Needed: 2,000 a year of the screw that a lineman turns by hand to latch a control panel. It must stay in the panel when open.

Datum is the front end of its guide bush, which has a 4.1 mm bore and is 9.5 mm long. Behind the bush come, in order, an E-clip, a spring 8.5 mm long as fitted, a 3 mm thick pawl tapped M4, and a second E-clip. Both clips are 0.6 mm thick and suit a 3.2 mm groove. Turning the screw must draw the pawl 5 mm forward from its rest against the second clip.

The pawl loads the screw with 51 N, up to 11.5 mm to one side of its axis. The cabinet is damp. There is 20 mm of free space in front of the bush.

The load is mostly bending, and the weakest place is the thread root between bush and pawl: 51 x 11.5 = 587 N mm on a 3.14 mm core gives 193 MPa. Cold-drawn free-cutting steel yields at about 400. An M3 screw with its 2.3 mm groove would see about 490 MPa.

It is turned in one piece from 8 mm bar, so the knob keeps the bar's diameter, and nickel plated. The knob is 10 mm long for two fingers, with its top edge chamfered.

The shank is 24 mm long. The first groove starts 9.65 mm behind the datum, 0.15 mm beyond the bush; the second starts at 21.8 mm, just behind the resting pawl. Both are 0.65 mm wide for the 0.6 mm clips. The last 12 mm are threaded M4. The pawl's front travels from 18.8 to 13.8 mm, so it never runs out of thread. A 0.5 mm chamfer at the tip starts the pawl.

The model, in OpenSCAD:

```openscad
// Thumbscrew.

$fn = 96;

SHEET = 1.5;
PCB = 1.6;
PAN_HEAD3 = [5.6, 2.4];  // ISO 7045: across, high
LOCK3 = [3.1, 6.2, 0.8];
SPACER_L = 8;
PILLAR_L = 45;
STANDOFF_L = 20;
COVER_Z = PAN_HEAD3[1] + LOCK3[2];
POWER_Z = COVER_Z + SHEET + SPACER_L;
POWER_TOP = POWER_Z + PCB;
PANEL_TOP = POWER_TOP + PILLAR_L;
FACE_TOP = PANEL_TOP + STANDOFF_L;
KNOB_D = 8;
KNOB_H = 10;
KNOB_CHAMFER = 0.6;
FERRULE_H = 4;
FERRULE_L = 5.5;
THUMB_M = 4;
THUMB_L = 24;
TIP_CHAMFER = 0.5;
PAWL_T = 3;
SPRING_L = 8.5;
// DIN 6799 3.2
CLIP_GROOVE = 3.2;
CLIP_GROOVE_W = 0.65;
CLIP_PLAY = 0.15;
KNOB_Z = FACE_TOP + FERRULE_H;
PAWL_TOP = FACE_TOP - FERRULE_L - CLIP_PLAY - CLIP_GROOVE_W - SPRING_L;
CLIP_ZS = [PAWL_TOP + SPRING_L, PAWL_TOP - PAWL_T - CLIP_GROOVE_W];  // one keeps the screw in and seats the spring, one keeps the pawl on
eps = 0.01;

// Upright rod with its top edge chamfered
module rod(d, h, chamfer) {
    rotate_extrude()
        polygon([
            [0, 0],
            [d / 2, 0],
            [d / 2, h - chamfer],
            [d / 2 - chamfer, h],
            [0, h]
        ]);
}

module clip_groove() {
    difference() {
        cylinder(r = THUMB_M, h = CLIP_GROOVE_W);
        translate([0, 0, -eps])
            cylinder(d = CLIP_GROOVE, h = CLIP_GROOVE_W + 2 * eps);
    }
}

module screw() {
    difference() {
        union() {
            rod(KNOB_D, KNOB_H, KNOB_CHAMFER);
            translate([0, 0, eps])
                mirror([0, 0, 1])
                    rod(THUMB_M, THUMB_L + eps, TIP_CHAMFER);
        }
        for (z = CLIP_ZS)
            translate([0, 0, z - KNOB_Z])
                clip_groove();
    }
}

screw();
```
